This lid closes the drive and controller bay of a tracked carrier against rain. It is removed for service. 150 are needed a year. Datum: x forward from the swivel axis, y from the centre line, z from the floor.

- The hull is 400 wide outside, and up to 402 once welded and coated.
- Its rim is at z 329, from x -560 to -280. The foam seal between rim and lid works at 3 mm.
- A fixed plate begins at x -280, with its top at z 333.
- Tapped M5 holes lie in both hull sides at x -520 and -381, z 315.
- At each of these screws a self-adhesive nylon washer, 15 across and 1.2 thick, fills the gap between lid and hull. A wide hull takes thinner ones.
- At the back a switch panel reaches z 330, its outer face at x -565. Water from the lid must not run behind it.
- Rubber tracks run outside y ±210, up to z 300.
- The turning deck passes over at z 347.

The lid must seal on the rim, slip over a hull of uncertain width and stay clear of the tracks. I fold it from 2 mm DC01, laser-cut. A flat top with two skirts needs only two bends and no welding.

The top's underside is at z 332, which squeezes the seal to 3 mm. The upper face at 334 leaves 13 mm under the deck.

The skirts stand 403 apart inside, so they pass over a 402 hull. On a 400 hull that leaves 1.5 mm a side. The nylon washers take up 1.2 of it, so that the screws hardly draw the skirts in and don't bow the top off its seal. The skirts' outer faces at y ±203.5 leave 6.5 mm to the tracks. They reach down to z 284, well below the four M5 screws, whose 5.5 holes go in from the side and leave the top without a leak path.

The rear edge runs on to x -576, 11 mm past the switch panel's face and 2 mm above its top, so that water drips clear. From an edge only 1 mm past the face, a hanging drop bridges the gap and creeps behind the panel. The front edge stops 1 mm short of the fixed plate.

CAD program (CadQuery, mm):

```python
"""Rear cover. Over the drives and controllers; z = 0 is its top face."""

import cadquery as cq

HULL_Y = 200
HULL_REAR = -560
TOP_REAR = -280
COVER_T, COVER_R, COVER_Z, SKIRT_Z = 2, 2, 334, 284
SKIRT_Y = HULL_Y + 1.5  # inside of the skirts: they pass over a coated hull that is welded 2 too wide
EAVE = 16  # overhang behind the hull; it sheds water clear of the switch panel
REAR_COVER_SCREWS = [(-381, 315), (-520, 315)]
PANEL_T = 3
FRONT_Y = SKIRT_Y + PANEL_T
CLEAR = {3: 3.4, 4: 4.5, 5: 5.5, 6: 6.6, 8: 9, 10: 11, 12: 13.5, 16: 17.5}

REAR_COVER_FRONT = TOP_REAR - 1

bend, low, rear, front = COVER_T + COVER_R, SKIRT_Z - COVER_Z, HULL_REAR - EAVE, REAR_COVER_FRONT
length = front - rear
width = 2 * (SKIRT_Y + COVER_T)

inside = (
    cq.Workplane("XY", origin=((rear + front) / 2, 0, -COVER_T))
    .box(length + 20, 2 * SKIRT_Y, -low + 10, centered=(True, True, False))
    .translate((0, 0, low - 10))
    .edges("|X and >Z")
    .fillet(COVER_R)
)
screws = (
    cq.Workplane("XZ")
    .pushPoints([(x, z - COVER_Z) for x, z in REAR_COVER_SCREWS])
    .circle(CLEAR[5] / 2)
    .extrude(FRONT_Y, both=True)
)
cover = (
    cq.Workplane("XY", origin=((rear + front) / 2, 0, low))
    .box(length, width, -low, centered=(True, True, False))
    .edges("|X and >Z")
    .fillet(bend)
    .cut(inside)
    .edges("|Y and <Z")
    .fillet(4)
    .cut(screws)
)

result = cover
```
